This cover closes the sensor end of a hotel delivery robot's body. Heights are from the floor, depths from the robot's centre.

- Outline: 420 wide, outer face at depth 245, corners of radius 70. The side covers end at depth 175; the cap starts at height 1,006 and the body at 249.
- Two M4 standoffs end at depth 217, at 88 each side of centre, height 797.
- Six brackets join it to the side covers. Their feet lie at depth 212, 182 each side of centre, at heights 269, 627 and 985, each with two holes 14 apart, one above the other.
- Three ultrasonic sensors, faces 43 x 13, look out at height 272, at centre and 142 each side.
- A camera at height 953, depth 232, looks outward and 45 degrees down, and must see the floor.
- Frame plates back it 3.5 inside the outline: the lower one all along, the upper one only in the corners, out to depth 225.
- Indoors, wiped down, pushed by hands. 2,000 a year.

A large visible cover at 2,000 a year suits injection moulding, in PC-ABS with a 3 mm wall. The shell is a shallow trough, open at top and bottom, drawn straight off its face. It ends at depth 176, just inside the corner arcs, so its sides open toward the pull and leave a 1 mm seam.

The camera sits behind a 45 degree brow. Below it a recess 22 mm deep runs out at height 310, which keeps the wall out of the view down to the floor. The lens looks through a slot in the brow, 59.4 wide and 11.4 high there.

Two conical wells sink the M4 heads and seat on the standoffs. Twelve bosses with 2.4 mm pilots take tapping screws from the brackets. The sensor windows narrow with their draft to 44 x 14 at the face, 0.5 mm clear all round. They weaken the lower edge, so a rib 16 mm high runs across just above them. It is 2.2 mm thick, so that it fills.

The model, in CadQuery:

```python
"""Rear shell. It is drawn facing -y, with z = 0 at its lower edge, 249 above the floor, and is turned half round about z when fitted."""

import math
import cadquery as cq

WIDTH, LENGTH, HEIGHT = 420, 490, 1050
CORNER = 70
WALL = 3
DRAFT = 0.6
FACE_Y = LENGTH / 2
CORNER_Y = FACE_Y - CORNER
SEAM = 1
BOSS_D = 6.5
PILOT_D = 2.4
BODY_Z, BODY_TOP = 249, 1005
BODY_MID = (BODY_Z + BODY_TOP) / 2
RECESS_W, RECESS_DEPTH, RECESS_TOP, RECESS_FOOT, RECESS_FLANK = 262, 22, 962, 310, 8
LENS_SLOT_W, LENS_SLOT_H = 60, 12
SONAR_XS, SONAR_Z, SONAR_W, SONAR_H = (-142, 0, 142), 272, 44, 14
REAR_SCREWS, REAR_SEAT_Y, REAR_FLARE = [(-88, 797), (88, 797)], 217, 38
REAR_RIB_Z, REAR_RIB_T, REAR_RIB_H = 285, 2.2, 16  # stiffens the lower edge, above the sonars; thick enough to fill so far from the gates
SEAM_ZS = (-358, 0, 358)
SEAM_BOSS_X = 182
SEAM_BOSS_Y = 212
SEAM_BOSS_PITCH = 14
WELL_D, WELL_WALL = 10, 2.2
CLEAR = {3: 3.4, 4: 4.5, 5: 5.5, 6: 6.6, 8: 9}


def front(y, z=0):
    """A plane that faces -y; its sketch has x to the right and height upward from z."""
    return cq.Plane((0, y, z), (1, 0, 0), (0, -1, 0))


def oblongs(points, w, h, r):
    return cq.Sketch().push(points).rect(w, h).reset().vertices().fillet(r)


def cones(plane, points, d, length, draft):
    """Bosses or core pins that stand on the plane and widen by the draft."""
    wide = d / 2 + length * math.tan(math.radians(draft))
    cone = cq.Solid.makeCone(d / 2, wide, length)
    return cq.Workplane(plane).pushPoints(points).eachpoint(lambda loc: cone.moved(loc), True)


def wrap(inset, z0, z1, y_end):
    """The front of the robot's outline, set in by inset, back to y_end."""
    slope = math.tan(math.radians(DRAFT))
    lean = FACE_Y * slope
    half, nose = WIDTH / 2 - inset, inset - FACE_Y
    flare = (FACE_Y + y_end) * slope
    side = [(-FACE_Y - 1, z0 + slope), (y_end, z0 - flare), (y_end, z1 + flare), (-FACE_Y - 1, z1 - slope)]
    return (
        cq.Workplane("XY", origin=(0, nose, z0 - 2 * lean))
        .box(2 * half, -nose, z1 - z0 + 4 * lean, centered=(True, False, False))
        .edges("|Z and <Y")
        .fillet(CORNER - inset)
        .intersect(cq.Workplane("YZ").polyline(side).close().extrude(WIDTH, both=True))
    )


SEAM_BOSSES = [(side * SEAM_BOSS_X, BODY_MID + z + k * SEAM_BOSS_PITCH / 2) for side in (-1, 1) for z in SEAM_ZS for k in (-1, 1)]


def rear_recess(grow):
    """The wedge that lets the rear camera see the floor; grow gives its inner face."""
    flank = math.atan2(RECESS_FLANK, RECESS_DEPTH)
    half, floor = RECESS_W / 2 + grow / math.cos(flank), RECESS_DEPTH + grow - FACE_Y
    brow = RECESS_TOP - BODY_Z + grow * math.sqrt(2)
    run = (RECESS_TOP - RECESS_DEPTH - RECESS_FOOT) / RECESS_DEPTH
    knee = brow - RECESS_DEPTH - grow
    side = [(-FACE_Y - 1, brow + 1), (-FACE_Y - 1, knee - (floor + FACE_Y + 1) * run), (floor, knee)]
    plan = [(side * (half - depth * math.tan(flank)), depth - FACE_Y) for side, depth in ((-1, -5), (1, -5), (1, 40), (-1, 40))]
    return (
        cq.Workplane("YZ")
        .polyline(side)
        .close()
        .extrude(RECESS_W, both=True)
        .intersect(cq.Workplane("XY", origin=(0, 0, -100)).polyline(plan).close().extrude(HEIGHT))
        .edges("|X and >Y")
        .fillet(6 + grow)
    )


def rear_shell_form():
    return (
        wrap(0, 0, BODY_TOP - BODY_Z - SEAM / 2, -CORNER_Y - SEAM)
        .cut(rear_recess(0))
        .cut(cones(front(-REAR_SEAT_Y - WELL_WALL, -BODY_Z), REAR_SCREWS, WELL_D, 12, REAR_FLARE))
    )


seat, feet = front(-REAR_SEAT_Y, -BODY_Z), front(-SEAM_BOSS_Y, -BODY_Z)
wall = cq.Plane((0, WALL - 1 - FACE_Y, -BODY_Z), (-1, 0, 0), (0, 1, 0))
rib = cq.Workplane(wall).center(0, REAR_RIB_Z).rect(WIDTH, REAR_RIB_T).extrude(REAR_RIB_H + 1, taper=DRAFT)
room = (
    wrap(WALL, -10, BODY_TOP, 0)
    .cut(rear_recess(WALL))
    .cut(cones(seat, REAR_SCREWS, WELL_D + WALL, 12, REAR_FLARE))
    .cut(cones(feet, SEAM_BOSSES, BOSS_D - 0.5, 20, DRAFT))
    .cut(rib)
)

sonars = oblongs([(x, SONAR_Z) for x in SONAR_XS], SONAR_W + 1, SONAR_H + 1, 6.2)
lens_slot = oblongs([(0, RECESS_TOP - RECESS_DEPTH / 2 + 1)], LENS_SLOT_W, LENS_SLOT_H, 4)
shell = (
    rear_shell_form()
    .cut(room)
    .cut(cones(seat, REAR_SCREWS, CLEAR[4] + 0.2, WALL, -2))
    .cut(cones(feet, SEAM_BOSSES, PILOT_D, 15.5, -DRAFT))
    .cut(cq.Workplane(seat).placeSketch(sonars).extrude(30, taper=1))
    .cut(cq.Workplane(seat).placeSketch(lens_slot).extrude(30, taper=1))
)

result = shell
```
